Heights are from the axis of a round hull tube, in mm.
- Closes the front of an equipment tray inside the tube and holds the camera that looks out ahead.
- Tube bore 101.6, which may stray by 1.
- Tray: 3 thick, from -5 to -2. Two tabs, 12 wide at x = ±18, stand 3 ahead of its front edge.
- Two sprung hooks on the tray, from x = ±39.5 to ±42, catch 3.2 ahead of that edge. Their barbs point inward by 0.8, and the user spreads them outward to let go.
- Camera: four M2 screws on 21 x 12.5, centred at -22.
- Leads from the tray loop forward above it.
- It comes off by hand whenever the battery under the tray is changed.
- Dry inside. One per vehicle, 400 vehicles a year.

The tray's hooks do all the bending, so this piece can be stiff: 3 mm extruded acrylic, laser cut, which fits under the hooks with 0.2 mm of play. Extruded sheet keeps its thickness within 5%, or 0.15 mm. Cast sheet may be 0.7 mm over, and then the hooks would not catch.

It is a ring of 99.5 mm, about 1 mm clear of the tube all round, with a 5 mm rim. A rail 10 mm high crosses it at the tray's level. Two slots of 12.5 x 3.7 take the tabs and set height and side position.

The hook slots are 3.7 mm wide. That leaves 1 mm outside each hook, enough to spread it past its 0.8 mm barb, and still leaves a web to the rim.

Under the rail hangs a plate 30 mm wide with four 2.4 mm holes for the camera. The rest is open, so the leads can loop through above. The corners of these large openings are rounded to 2.5 mm, because acrylic cracks from sharp ones. The small slots keep square corners, since they carry little load.

CAD program (CadQuery, mm):

```python
"""Front leg. A ring with a rail for the tray's tabs and hooks, and a seat for the camera under it.
Drawn about the tube's axis: heights run along y, and z points ahead from the tray's front edge."""

import cadquery as cq

TAB_PLAY = 0.5
M2_HOLE = 2.4
TRAY_T = 3
TRAY_Z = -5
TRAY_TAB_X, TRAY_TAB_W = 18, 12
LEG_SLOT = 3.7
HOOK_X = 39.5
HOOK_W = 2.5
HOOK_BARB = 0.8
HOOK_PLAY = 0.2
LEG_D, LEG_RIM, LEG_RAIL = 99.5, 5, 10
CAMERA_Z, CAMERA_HOLES = -22, (21, 12.5)

tray_plane = cq.Workplane("XY", origin=(0, TRAY_Z + TRAY_T / 2, 0))

tab_slots = (
    tray_plane.rarray(2 * TRAY_TAB_X, 1, 2, 1)
    .rect(TRAY_TAB_W + TAB_PLAY, LEG_SLOT)
    .extrude(TRAY_T)
)
hook_slots = (
    tray_plane.rarray(2 * HOOK_X + HOOK_W + HOOK_BARB, 1, 2, 1)
    .rect(HOOK_W + HOOK_BARB + 2 * HOOK_PLAY, LEG_SLOT)
    .extrude(TRAY_T)
)
camera_holes = (
    cq.Workplane("XY", origin=(0, CAMERA_Z, 0))
    .rarray(*CAMERA_HOLES, 2, 2)
    .circle(M2_HOLE / 2)
    .extrude(TRAY_T)
)

rail = tray_plane.rect(LEG_D, LEG_RAIL).extrude(TRAY_T)
seat_h = CAMERA_HOLES[1] / 2 + 4.5 + TRAY_Z - CAMERA_Z
seat = (
    cq.Workplane("XY", origin=(0, TRAY_Z - seat_h / 2, 0))
    .rect(CAMERA_HOLES[0] + 9, seat_h)
    .extrude(TRAY_T)
)
openings = (
    cq.Workplane("XY")
    .circle(LEG_D / 2 - LEG_RIM)
    .extrude(TRAY_T)
    .cut(rail)
    .cut(seat)
    .edges("|Z")
    .fillet(2.5)
)

result = (
    cq.Workplane("XY")
    .circle(LEG_D / 2)
    .extrude(TRAY_T)
    .cut(openings)
    .cut(tab_slots)
    .cut(hook_slots)
    .cut(camera_holes)
)
```
